Once the rollers are in, the side hole of a hardened bearing ring has to be closed so that they roll across it without a step. The plug that does this lies along the ring's radius.

- Hole: 9 across, at z = 44 along the ring's axis; the ring is 112 outside and has an 85.4 bore.
- z counts from the motor face of the reducer's flange toward the output. The ring runs from z = 35 to 56, and its 112 outside ends at a shoulder at z = 51.5.
- Raceway: 90° vee for 6 mm rollers on an 84 pitch circle, with a root relief 1 wide, its floor 0.3 beyond the vee's apex.
- Taper pin, 1:50, parallel to the ring's axis at radius 50.5; 3.0 across at z = 51.5 and thicker toward lower z.
- O-ring 7 x 1 keeps grease in.
- A roller pushes outward with up to 660 N.
- Nothing may stand out of the ring.
- 3,000 a year, each paired with its ring.

Rollers cross the inner end, so it needs the same steel and hardness as the track: 100Cr6 at 60 HRC. The plug is turned, cross drilled, taper reamed slightly under size, milled with stock in its vee, hardened and ground to 8.99. Hardening shifts the holes, so with the plug in its ring a tapered diamond hone finishes the 1:50 hole through both at once. It is then pinned there, and one wheel finishes both raceways flush.

The pin works in double shear: half of 660 N on its thinner section of 7.35 mm² is 45 MPa. Its taper draws the plug to the same place each time.

The O-ring groove starts at radius 53.3, outside the pin hole with about 0.9 of steel between, so the O-ring never crosses that hole's edges. The groove's root is 7.4, which stretches the ring lightly. Behind the pin the plug is solid, and it ends flat at radius 55.8: 0.2 inside the ring's round surface at its middle, and 0.04 at its chamfered edge.

CAD program (CadQuery, mm):

```python
"""Filling plug. Lies along X, as in the ring; its inner end is ground with the raceway, and is flush with it.
It is solid behind its pin. Its vee clocks it on the last roller, and the pin's taper draws it true."""

import math
import cadquery as cq

LEAD_IN = 0.3
SEAT_Z = 51.5
COLLAR_Z = 56
RECESS_Z = 37.8
RACE_D, RACE_Z, RACE_GAP = 84, 44, 0.7  # each ring stands RACE_GAP off the pitch circle
ROLLER_D = 6
VEE = ROLLER_D / math.sqrt(2)  # from a roller's centre to the apex of each groove
RELIEF_W, RELIEF_H = 1, 0.3  # run-out for the wheel at the apex
PLUG_D, PLUG_PLAY, PLUG_TOP = 9, 0.01, 55.8
PLUG_PIN_D = 3
PLUG_PIN_X = 50.5
PIN_TAPER = 1 / 50
PLUG_GROOVE_D, PLUG_GROOVE_W, PLUG_GROOVE_X = 7.4, 1.3, 53.3  # outside the pin, so that the O-ring never crosses its hole
SEAL_W = 6
SEAL_Z = COLLAR_Z - SEAL_W


def half_section(corners):
    """Half the section of a turned piece, from corners (diameter, z)."""
    return cq.Workplane("XZ").polyline([(d / 2, z) for d, z in corners]).close()


def pin_hole_d(z):
    """The taper that runs through outer ring and filling plug."""
    return PLUG_PIN_D + PIN_TAPER * (SEAT_Z - z)


def pin_hole(mouth):
    """The taper hole on +X, from its lead-in at z = mouth up to the ring's shoulder at SEAT_Z."""
    d = pin_hole_d(mouth + LEAD_IN)
    return (
        half_section([(0, mouth), (d + 2 * LEAD_IN, mouth), (d, mouth + LEAD_IN), (pin_hole_d(SEAT_Z), SEAT_Z), (0, SEAT_Z)])
        .revolve(360, (0, 0), (0, 1))
        .translate((PLUG_PIN_X, 0, 0))
    )


def vee_groove():
    """Corners of the outer ring's raceway, from low z up."""
    land, neck, root = (RACE_D + 2 * depth for depth in (RACE_GAP, VEE - RELIEF_W / 2, VEE + RELIEF_H))
    half = [(land, VEE - RACE_GAP), (neck, RELIEF_W / 2), (root, RELIEF_W / 2)]
    return [(d, RACE_Z - w) for d, w in half] + [(d, RACE_Z + w) for d, w in reversed(half)]


land = RACE_D + 2 * RACE_GAP
raceway = half_section(
    [(0, RECESS_Z), (land, RECESS_Z), *vee_groove(), (land, SEAL_Z), (0, SEAL_Z)]
).revolve(360, (0, 0), (0, 1))
seal_groove = (
    cq.Workplane("YZ", origin=(PLUG_GROOVE_X, 0, RACE_Z))
    .circle(PLUG_D / 2)
    .circle(PLUG_GROOVE_D / 2)
    .extrude(PLUG_GROOVE_W)
)

result = (
    cq.Workplane("YZ", origin=(RACE_D / 2, 0, RACE_Z))
    .circle((PLUG_D - PLUG_PLAY) / 2)
    .extrude(PLUG_TOP - RACE_D / 2)
    .faces(">X")
    .edges()
    .chamfer(LEAD_IN)
    .cut(raceway)
    .cut(seal_groove)
    .cut(pin_hole(RACE_Z - PLUG_D / 2))
)
```
